- Closes the wiring box of an explosion-proof coil. Fitters open it to connect cables.
- Box: 36 mm square rim, the datum face. In it a machined 30 mm bore, 9 deep, H7.
- O-ring 30 x 1.5 in a recess of the rim, 33.7 wide and 1.2 deep.
- Four M3 threads, 6 deep, on a 28 mm square.
- Terminals stand up to 6.5 mm below the rim, within 11 mm of the bore's axis.
- An explosion inside gives 10 bar. The joint must be at least 6 mm long beyond the O-ring, with at most 0.1 mm diametral gap at the limits of size.
- Outdoors, IP66, -20 to +50 °C.
- Two per valve: 4,000 a year.

Flame must cool in a long narrow gap, so the lid carries a spigot into the box's bore. It is 8.6 long; less 1.2 beside the O-ring and a 0.5 lead-in chamfer, 6.9 of joint remains. It is 29.96 in diameter, h8: 0.04 + 0.021 + 0.033 gives 0.094 at worst.

The spigot is a cup, 25 inside at its mouth, because the terminals reach up into it. The wall is about 2.5.

At 4,000 a year I die-cast it in A380 with draft, then turn the spigot and the face around it. Paint stays off both.

The flange is 3.2 thick. Ten bar over the O-ring's 33 outside gives 855 N, 214 N a screw, or 43 MPa in an M3. An M3 x 8 has 4.8 of thread left in the box.

The flat face squeezes the O-ring by 0.3, a fifth. Nothing grips the ring sideways, so the lid lifts off freely.

CAD program (FreeCAD, mm):

```python
"""Lid."""

from math import radians, tan
import FreeCAD as App
import Part
from FreeCAD import Vector

CAST_DRAFT = 1
CORE_DRAFT = 2
M3 = (3, 0.5)
CLEAR = {M3: 3.4}
BOX_W = 36
BOX_R = 2
LID_T, LID_R, LID_PITCH = 3.2, 1.2, 28
LID_SCREWS = [(x * LID_PITCH / 2, y * LID_PITCH / 2) for x in (1, -1) for y in (1, -1)]
CAVITY_R = 1
SPIGOT_D, SPIGOT_L, SPIGOT_LEAD, SPIGOT_BORE = 29.96, 8.6, 0.5, 25
UP = Vector(0, 0, 1)
DOWN = Vector(0, 0, -1)


def cast_core(at, way, d, depth, draft=CORE_DRAFT, corner=0):
    """The tapered hole that a core pin leaves, with a radius at its floor."""
    pin = Part.makeCone(d / 2, d / 2 - depth * tan(radians(draft)), depth, at, way)
    if corner:
        circles = [e for e in pin.Edges if isinstance(e.Curve, Part.Circle)]
        pin = pin.makeFillet(corner, [min(circles, key=lambda e: e.Curve.Radius)])
    return pin


# The flange is two drafted slabs, crossed, with a quarter cone in each corner
half = BOX_W / 2
inner = half - BOX_R
draw_in = LID_T * tan(radians(CAST_DRAFT))
slab = Part.Face(Part.makePolygon([
    Vector(-half, -inner, 0),
    Vector(-half + draw_in, -inner, LID_T),
    Vector(half - draw_in, -inner, LID_T),
    Vector(half, -inner, 0),
    Vector(-half, -inner, 0),
])).extrude(Vector(0, 2 * inner, 0))
corner = Part.makeCone(BOX_R, BOX_R - draw_in, LID_T, Vector(inner, inner, 0), UP, 90)

flange = slab.multiFuse(
    [slab.rotated(Vector(0, 0, 0), UP, 90)]
    + [corner.rotated(Vector(0, 0, 0), UP, a) for a in (0, 90, 180, 270)]
).removeSplitter()
top = max(flange.Faces, key=lambda f: f.CenterOfMass.z)
lid = flange.makeFillet(LID_R, top.Edges)

spigot = Part.makeCylinder(SPIGOT_D / 2, SPIGOT_L, Vector(0, 0, -SPIGOT_L))
end = min(spigot.Faces, key=lambda f: f.CenterOfMass.z)
spigot = spigot.makeChamfer(SPIGOT_LEAD, end.Edges)

lid = lid.fuse(spigot)
lid = lid.cut(cast_core(Vector(0, 0, -SPIGOT_L), UP, SPIGOT_BORE, SPIGOT_L, corner=CAVITY_R))
for x, y in LID_SCREWS:
    lid = lid.cut(cast_core(Vector(x, y, LID_T), DOWN, CLEAR[M3] + 0.2, LID_T))

result = lid.removeSplitter()
Part.show(result)
```
